- Part of a track tensioner: a sliding tube inside a fixed rail is moved by a threaded rod outside it. This part links the two through a slot in the rail's wall, and stops the travel at both ends.
- Measured from the rail's axis: the slider's boss ends at 17 mm, the rail's slotted wall lies from 18 to 20 mm, and the rod's eye begins at 28 mm, with its centre at 35 mm.
- An M12 bolt passes through eye and bush into the boss.
- The slot is 22 mm wide and 80 mm long; the slider must travel 60 mm.
- Up to 1,700 N along the slot.
- Mud and water get in. 100 a year.

Eye and boss are 28 - 17 = 11 mm apart, so the bush is 11 mm long. The bolt then clamps eye, bush and boss into one solid stack, while the slider stays free in its rail.

The slot's 80 mm less 60 mm of travel leaves a 20 mm outside diameter. This also gives 1 mm of play on each side of the 22 mm slot, so grit doesn't jam it. At the stops, 1,700 N on 20 mm x 2 mm of rail wall is 43 MPa.

The rod pushes 18 mm outside the boss, which tips the stack with 31 N m. A bolt preload above about 9 kN keeps the faces closed, and an M12 bolt gives several times that.

I turn it from C45 bar with a 12.5 mm bore and 0.5 mm chamfers on all four edges, then have it zinc plated against the wet.

The model, in CadQuery:

```python
"""Slot bush. Z = 0 is its end on the boss, 17 mm from the rail's axis; Z points outward to the eye."""

import cadquery as cq

LEAD_IN = 0.5
SLIDER = 34
BUSH_D = 20
BUSH_BORE = 12.5
EYE_OUT = 35
EYE_W = 14
BUSH_L = EYE_OUT - EYE_W / 2 - SLIDER / 2

result = (
    cq.Workplane("XY")
    .circle(BUSH_D / 2)
    .circle(BUSH_BORE / 2)
    .extrude(BUSH_L)
    .edges("%CIRCLE")
    .chamfer(LEAD_IN)
)
```
